Paper cups with 75 mm rims fall through this part of a cup dropper, which lies on a steel deck; take the cups' axis as origin, with y to the rear. A ring gear with an 84 mm hub, 9 mm long, turns in it about the axis, and three screws with 15.7 mm journals turn at 56.25 mm radius, one straight behind and the others 120° to either side, each loaded with up to 104 N by its gear. Ring and screws are acetal, and the screws make one turn for each cup. Four M4 screws from below pass through it at (±42, 60) and (±24, -48); the deck ends at y = -58, a screw head begins at y = 91, and a container stands at x = -58 from y = 12 rearward. We need 200 a year, running dry beside food.

Dry running beside food points to acetal, which can be plate and bearing at once, with no bushes to press in. Against the acetal ring and screws it wears faster than against steel and may squeak, but a journal slides only 49 mm for each cup. I use 10 mm sheet: it takes the 9 mm hub with 1 mm to spare above the deck.

The ring's bore is 84.5 mm, a loose 0.25 mm all round. This bore centres the ring: the teeth of the three screws would let it stray 0.375 mm before they bottom. The journals run in reamed 16 mm bores. At 104 N on 15.7 × 8.5 mm they bear only 0.8 MPa. Between ring bore and journal bores 6 mm of material remains.

The outline is 148 mm wide at the front, where two journals sit, and narrows to 108 mm behind, which leaves 4 mm to the container. It runs from y = -56 to 88. Laser cutting gives the outline and all holes in one go; only the journals' bores need the reamer. The four screw holes are 4.5 mm.

CAD program (OpenSCAD, mm):

```openscad
// Dropper base.

$fn = 96;

CLEAR_4 = 4.5;  // clearance hole
RING_MODULE = 1.5;
RING_TEETH = 60;
SCROLL_TEETH = 15;
RING_SEAT = 84;
SCROLL_R = RING_MODULE * (RING_TEETH + SCROLL_TEETH) / 2;
JOURNAL = 16;
DROPPER_BASE_T = 10;

SCROLLS = [180, 300, 60];  // angles around the ring
SPACER_XY = [[-42, 60], [42, 60], [-24, -48], [24, -48]];

function unit(v) = v / norm(v);

// Arc that rounds the corner p = [x, y, radius] between its neighbours
function corner(before, p, after) =
    let (
        at = [p[0], p[1]],
        r = p[2],
        a = unit([before[0], before[1]] - at),
        b = unit([after[0], after[1]] - at),
        half = acos(a * b) / 2,
        centre = at + unit(a + b) * r / sin(half),
        from = at + a * r / tan(half) - centre,
        start = atan2(from[1], from[0]),
        sweep = sign(cross(b, a)) * (180 - 2 * half),
        steps = ceil($fn * abs(sweep) / 360)
    )
    [for (i = [0:steps]) centre + r * [cos(start + sweep * i / steps), sin(start + sweep * i / steps)]];

// A closed shape through corners [x, y, radius]
module outline(points) {
    n = len(points);
    polygon([
        for (i = [0:n - 1])
            each corner(points[(i + n - 1) % n], points[i], points[(i + 1) % n])
    ]);
}

module dropper_outline() {
    half = [[74, -56, 20], [74, -22, 12], [54, -4, 12], [54, 88, 20]];
    outline(concat(half, [for (i = [len(half) - 1:-1:0]) [-half[i][0], half[i][1], half[i][2]]]));
}

module base() {
    linear_extrude(DROPPER_BASE_T)
        difference() {
            dropper_outline();
            circle(d = RING_SEAT + 0.5, $fn = 192);
            for (a = SCROLLS)
                rotate(a) translate([0, -SCROLL_R]) circle(d = JOURNAL);
            for (p = SPACER_XY)
                translate(p) circle(d = CLEAR_4);
        }
}

base();
```
